- Lines the pivot of a wheelchair's lift-up armrest, so that aluminium does not rub on aluminium.
- Pin: 15.96 mm diameter, fixed.
- Armrest hub: 20 mm bore, 30 mm wide, with friction and spring faces against both sides. Nothing may stand out beyond them.
- Motion: 100° by hand, a few dozen times a day.
- Load: 6 kN radial when a rider leans on the armrest to stand up, with the pivot at rest.
- Rain and dust; no greasing.
- 20 a year.

Dry running in the wet, at slow speed, suits acetal: it slides on aluminium without grease and hardly swells with water.

The load is the thing to check. 6 kN over 16 × 29.6 mm is 12.7 MPa on average, which acetal bears for the short time a rider takes to stand. So the bush should fill nearly all of the hub's width. It is 29.6 mm long, and is pressed in to 0.2 mm below each face. At the hub's full 30 mm it would be too long: pressing stretches it by about 0.05 mm, and 30 °C of warming makes it grow about 0.08 mm more than the hub. It would then stand out by about 0.13 mm and could lift the hub off its friction face, which holds the armrest up. The 0.4 mm that I leave free takes this up, with about 0.27 mm to spare for the tolerance on the length.

I turn it from bar with an outside of 20.08 mm, for a light press in the 20 mm bore. It then stays with the hub and turns on the pin. The bore is made 16.2 mm. Pressing closes it by up to 0.08 mm, which leaves at least 0.16 mm over the pin. That is enough to turn freely and little enough that the armrest does not rattle. The 0.3 mm chamfers help it start into the hub.

CAD program (build123d, mm):

```python
"""Armrest bush."""

from build123d import *

CLEAR = {3: 3.4, 4: 4.5, 5: 5.5, 6: 6.6, 8: 9, 10: 11}  # clearance holes, ISO 273
ROOT = 0.8  # the blend at a hardened shaft's shoulder
B6003 = (17, 35, 10, 22.8)
B608 = (8, 22, 7, 12.5)
TUBE = 25
FOOT_TUBE = 30
TUBE_WALL = 2
POST_WALL = 3
FRAME_Y = 200  # outer face
SPACER_D = {6: 12, 8: 16}
DOUBLER = (25, 43, 8)  # flat bar under each spacer in a lower rail, which takes the screw's pull to the top and bottom walls
PLATE_T = 8
PLATE_Y = FRAME_Y + PLATE_T
HUB_FACE = 94
HUB_BEARING_Z = (46, HUB_FACE - B6003[2])
HUB_GAP = HUB_BEARING_Z[1] - HUB_BEARING_Z[0] - B6003[2]
FORK_GAP = 54
CASTER_HUB_W = 44
ROLLER_D = 30
ROLLER_W = 30
SHELL_Y = 236
GRIP_BOLT_Z = 14
STAY_T = 12
STAY_Y = SHELL_Y + GRIP_BOLT_Z - STAY_T / 2
ARM_HUB_W = 30
COLUMN_D = 25
SLEEVE_Z = (641, 724)
BUSH_D = 29
BUSH_END = 0.2  # a pressed bush ends so far below each face


def outline(corners):
    """A face through corners (x, y) or (x, y, radius)."""
    with BuildSketch() as sketch:
        with BuildLine():
            Polyline(*[c[:2] for c in corners], close=True)
        make_face()
        for x, y, *radius in corners:
            if any(radius):
                fillet(sketch.vertices().sort_by_distance((x, y, 0))[0], radius[0])
    face = sketch.sketch.face()
    return face if face.normal_at().Z > 0 else -face


def stepped(steps, edge=0.5, inside=False, rooted=()):
    """The profile (radius, z) of a shaft or bore of steps (diameter, from, to), its corners chamfered; the rooted steps blend into their shoulders."""
    way, points = -1 if inside else 1, []
    for k, (d, start, end) in enumerate(steps):
        for z, other, along in ((start, k - 1, 1), (end, k + 1, -1)):
            rise = way * (d - steps[other][0]) / 2 if 0 <= other < len(steps) else 2 * edge
            size = min(edge, rise) if rise > 0.2 else -ROOT if k in rooted and rise < -1.5 * ROOT else 0
            corner = [(d / 2 - way * size, z), (d / 2, z + along * abs(size))][::along]
            points += [p for p in dict.fromkeys(corner) if p not in points[-1:]]
    return points


def turned(outside, bore=None):
    """A round blank about z from its two profiles."""
    bore = bore or [(0, outside[0][1]), (0, outside[-1][1])]
    with BuildPart() as blank:
        with BuildSketch(Plane.XZ):
            add(outline(outside + bore[::-1]))
        revolve(axis=Axis.Z)
    return blank.part


def sleeve_profiles(bore, outside, length, edge=0.3):
    return stepped([(outside, 0, length)], edge), stepped([(bore, 0, length)], edge, inside=True)


SLEEVES = {  # bore, outside, length
    "Inner spacer": (17.2, 22, HUB_GAP), "Outer spacer": (31, 34.8, HUB_GAP), "Post spacer": (CLEAR[8], SPACER_D[8], TUBE - POST_WALL),
    "Caster wheel spacer": (8.2, 12, CASTER_HUB_W - 2 * B608[2]), "Fork spacer": (8.2, 12, (FORK_GAP - CASTER_HUB_W) / 2),
    "Rail spacer": (CLEAR[6], SPACER_D[6], TUBE - TUBE_WALL), "Short rail spacer": (CLEAR[6], SPACER_D[6], TUBE - TUBE_WALL - DOUBLER[2]),
    "Large rail spacer": (CLEAR[8], SPACER_D[8], TUBE - TUBE_WALL - DOUBLER[2]),
    "Beam spacer": (CLEAR[8], SPACER_D[8], FOOT_TUBE - TUBE_WALL), "Armrest bush": (16.2, 20.08, ARM_HUB_W - 2 * BUSH_END),
    "Column bush": (COLUMN_D + 0.3, BUSH_D + 0.08, SLEEVE_Z[1] - SLEEVE_Z[0] - 2 * BUSH_END), "Anti tip roller": (8.2, ROLLER_D, ROLLER_W),
    "Stay spacer": (CLEAR[6], 18, STAY_Y - PLATE_Y)}


def sleeve(bore, outside, length):
    return turned(*sleeve_profiles(bore, outside, length))


result = sleeve(*SLEEVES['Armrest bush'])
```
